The outer end of each drone arm shows a light, and this part lets it through, carries the lamp's board and keeps spray out of the tube. From the end of the tube, 40 mm outside and 36 inside with a short lead-in, there is a 3 mm drain hole on the underside, centred 6.5 mm in, and a 3.1 mm hole 7.5 mm in and 45 degrees round from it, to the right as one faces the tube's end, for a snap rivet; an O-ring 33 x 1.5 is to seal against the tube's bore. The board is 29 mm across, with two screws for plastic 21 mm apart, a soft rubber plug of 31.5 mm behind it ends 5 mm inside the tube, and the space behind that must drain; 7,200 a year, for sun, rain, chemicals and knocks.

It has to be clear, take knocks at the arm's tip and withstand chemicals, so I chose a clear, UV-stabilised polyamide (PA PACM 12). Polycarbonate is clear and tough too, but the solvents in many crop sprays craze and crack it, first round the screws and the rivet's hole; this polyamide stands up to them. The lens is a cup as wide as the tube, 19 mm long, with a 3 mm end wall and twenty flutes, on a spigot that enters the tube by 12 mm.

The spigot is 35.7 mm across. Its O-ring groove is 33.6 mm in diameter, which leaves the 1.5 mm cord 1.2 mm of room and squeezes it by 20 %. The mould parts under the flange. I turn the groove afterwards, so that no parting line crosses the seal.

Two posts inside hold the board 4 mm beyond the tube's end. The spigot's bore is just under 31 mm and grips the rubber plug. Behind that plug, a notch 4 mm wide opens the spigot over the tube's drain, so water doesn't stand there. The rivet's hole is drilled to the side of the notch, in sound wall.

The part in FreeCAD (millimetres):

```python
"""Lamp lens. A fluted cup that plugs the end of the tube, with an O-ring in a groove round its spigot.
Moulded in clear, UV-stabilised polyamide (PA PACM 12), as crop sprays crack polycarbonate.
z = 0 is the tube's end; z points out of the tube, and x down."""

import math
import FreeCAD as App
import Part
from FreeCAD import Vector

TUBE_D, TUBE_BORE = 40, 36
LENS_L, LENS_SPIGOT, LENS_WALL, LENS_FLUTES, LENS_RIVET = 19, 12, 2.4, 20, 7.5
LENS_PLAY = 0.3
LENS_GROOVE = (33.6, 2)
LENS_SEAL_Z = -2.7
RIVET_D = 3
LENS_ROUND = 1.5
LAMP_BUNG_Z = -5
LENS_NOTCH = 4
RIVET_ANGLE = 45
LAMP_Z = 4
LAMP_SCREWS = ((0, -10.5), (0, 10.5))
X = Vector(1, 0, 0)
Z = Vector(0, 0, 1)


def sin(a):
    return math.sin(math.radians(a))


def cos(a):
    return math.cos(math.radians(a))


def tan(a):
    return math.tan(math.radians(a))


def polar(r, angle):
    """A point r out along a heading."""
    return r * cos(angle), r * sin(angle)


def ring(outer, inner, height):
    return Part.makeCylinder(outer / 2, height).cut(Part.makeCylinder(inner / 2, height))


def pin(points, way, d, length, draft):
    """Round bosses or cores that narrow by their draft as they run along way from each of a list of points."""
    return [Part.makeCone(d / 2, d / 2 - length * tan(draft), length, p, way) for p in points]


def level(points, z):
    return [Vector(x, y, z) for x, y in points]


def circles(shape, z, longest=math.inf):
    """The circular edges at a height, up to a length."""
    return [e for e in shape.Edges
            if isinstance(e.Curve, Part.Circle) and abs(e.CenterOfMass.z - z) < 0.001 and e.Length < longest]


r, spigot = TUBE_D / 2, (TUBE_BORE - LENS_PLAY) / 2
section = [(0, LENS_L - 3), (spigot - LENS_WALL - 0.4, LENS_L - 3), (spigot - LENS_WALL, -LENS_SPIGOT), (spigot - 0.6, -LENS_SPIGOT), (spigot - 0.12, -LENS_SPIGOT + 1),
           (spigot, 0), (r, 0), (r - 1, LENS_L), (0, LENS_L)]
profile = Part.Face(Part.makePolygon([Vector(x, 0, z) for x, z in section + section[:1]]))
lens = profile.revolve(Vector(0, 0, 0), Z, 360)
lens = lens.makeFillet(LENS_ROUND, circles(lens, LENS_L - 3))
lens = lens.makeFillet(3, circles(lens, LENS_L))

flutes = level([polar(r + 0.4, 360 * k / LENS_FLUTES) for k in range(LENS_FLUTES)], LENS_L)
lens = lens.cut(pin(flutes, -Z, 4.4, LENS_L - 3, 2))

posts = pin(level(LAMP_SCREWS, LENS_L - 2), -Z, 4.8, LENS_L - 2 - LAMP_Z, 1)  # posts for the lamp board
lens = lens.fuse(posts).removeSplitter()
lens = lens.makeFillet(LENS_ROUND / 3, circles(lens, LENS_L - 3, 5 * math.pi))  # the roots of the posts
lens = lens.cut(pin(level(LAMP_SCREWS, LAMP_Z), Z, 1.9, 7, 0.5))

# the notch over the tube's drain
low, high = LENS_NOTCH / 2 + 0.3, LENS_NOTCH / 2
outline = [(low, -LENS_SPIGOT), (high, LAMP_BUNG_Z), (-high, LAMP_BUNG_Z), (-low, -LENS_SPIGOT)]
notch = Part.Face(Part.makePolygon([Vector(0, y, z) for y, z in outline + outline[:1]])).extrude(X * r)
lens = lens.cut(notch)

groove = ring(TUBE_D, *LENS_GROOVE).translated(Vector(0, 0, LENS_SEAL_Z - LENS_GROOVE[1] / 2))
lens = lens.cut(groove)

rivet_hole = Part.makeCylinder((RIVET_D + 0.1) / 2, LENS_WALL + 2,
                               Vector(*polar(TUBE_BORE / 2, RIVET_ANGLE), -LENS_RIVET),
                               Vector(*polar(-1, RIVET_ANGLE), 0))
lens = lens.cut(rivet_hole)

result = lens
Part.show(result)
```
